Joins two pairs of cells in series in a mower's battery and reports their voltage to the protection board.

- Datum: the middle between four cell ends, on the plane of the terminals.
- Cells: steel cans, 18.4 mm across, axes at ±9.8 mm sideways and up. The next cells start 20.2 mm to each side and must not be touched. One pair shows its positive ends: buttons 6.6 mm across, which stand 1.2 mm proud of the cans' rims. The cans are negative.
- Board: lies flat above the cells, upper side 22 mm above the datum, edge 0.5 mm behind the terminal plane. The pad for this part is on that upper side, within 6 mm of the terminal plane.
- The battery's case leaves about 1.7 mm in front of the terminals.
- Current: 10 A from one pair to the other, 13 A for a second. Only a measuring and balancing current goes to the board.
- Five per battery, 300,000 a year.

At 300,000 a year this is a strip part: stamped from 0.3 mm steel DC01 and nickel-plated, which spot-welds well to the cells' steel ends and takes solder.

The body is 29.6 mm square. It reaches 5 mm past each cell's axis, enough for the welds, and stays 5.4 mm from the next cells.

At the two positive ends it crosses the rims of the cans, which are the other pole, with only 1.2 mm of air between. A short there could start a fire, and the bare strip does nothing to prevent it. So before the strip is welded on, each positive end gets a self-adhesive ring of insulating fish paper, 17.5 mm outside, with an 8 mm hole and 0.2 mm thick. The hole clears the button by 0.7 mm all round, and the ring stays 1 mm below the button's top, so the strip still lies flat for the welds. Each strip needs two rings.

Steel conducts less well than pure nickel or copper, so I check the heat. Across 19.6 mm of length and 8.9 mm² of section the resistance is 0.26 mΩ, and 10 A makes 0.026 W. That is nothing to a cell.

A 5 mm wide tab rises from the middle of the upper edge and folds inward over the board's edge, with 0.4 mm inside radius. It reaches 5.5 mm inward, 5 mm of it over the board, so it can be soldered from above with no separate wire. There is a 3 mm hole in the centre.

The model, in FreeCAD:

```python
"""Cell bridge. y is up and carries the heights CELL_Z and BMS_Z, z points out from the cells, and the brief's datum is at (0, 99.4, 0).
Each positive end gets an insulating ring before the strip is welded on."""

import FreeCAD as App
import Part
from FreeCAD import Vector
from math import sin, tan

BOARD = 1.6
CELL_PITCH = 19.6
CELL_Z = (89.6, 109.2)
STRIP_T = 0.3
BMS_Z = 119.8
TAB_W = 5
TAB_L = 5.5
TAB_BEND = 0.4


def both(half):
    """A whole outline from the corners (x, y, radius) of its +x half, lowest y first."""
    return [*half, *[(-x, y, r) for x, y, r in reversed(half)]]


def contour(corners):
    """A closed wire through corners (x, y, radius)."""
    count, bends, edges = len(corners), [], []
    for k, (x, y, r) in enumerate(corners):
        p = Vector(x, y, 0)
        if not r:
            bends.append((p,))
            continue
        a = (Vector(*corners[k - 1][:2], 0) - p).normalize()
        b = (Vector(*corners[(k + 1) % count][:2], 0) - p).normalize()
        half = a.getAngle(b) / 2
        bends.append((p + a * (r / tan(half)), p + (a + b).normalize() * (r / sin(half) - r), p + b * (r / tan(half))))
    for k, bend in enumerate(bends):
        if len(bend) > 1:
            edges.append(Part.Arc(*bend).toShape())
        edges.append(Part.LineSegment(bend[-1], bends[(k + 1) % count][0]).toShape())
    return Part.Wire(edges)


def crosswise(corners, x0, x1):
    """A side view of corners (y, z, radius), run across from x0 to x1."""
    # a third of a turn about (1, 1, 1) takes x to y, y to z and z to x
    place = App.Placement(Vector(x0, 0, 0), App.Rotation(Vector(1, 1, 1), 120))
    return Part.Face(contour(corners)).transformed(place.toMatrix()).extrude(Vector(x1 - x0, 0, 0))


TAB_Z = BMS_Z + BOARD


def strip_blank(columns, top):
    """A strip, flat, with its tab up to `top`."""
    half, (low, high) = (columns - 1) * CELL_PITCH / 2 + 5, CELL_Z
    outline = contour(both([(half, low - 5, 2), (half, high + 5, 2), (TAB_W / 2, high + 5, 1), (TAB_W / 2, top, 0)]))
    blank = Part.Face(outline).extrude(Vector(0, 0, STRIP_T))
    return blank.cut(Part.makeCylinder(1.5, STRIP_T + 2, Vector(0, sum(CELL_Z) / 2, -1)))


columns = 2

root, top = TAB_Z - 2, TAB_Z + STRIP_T
fold = [(root, 0, 0), (TAB_Z, 0, TAB_BEND), (TAB_Z, -TAB_L, 0), (top, -TAB_L, 0), (top, STRIP_T, TAB_BEND + STRIP_T), (root, STRIP_T, 0)]
strip = strip_blank(columns, root).fuse(crosswise(fold, -TAB_W / 2, TAB_W / 2)).removeSplitter()

result = strip
Part.show(result)
```
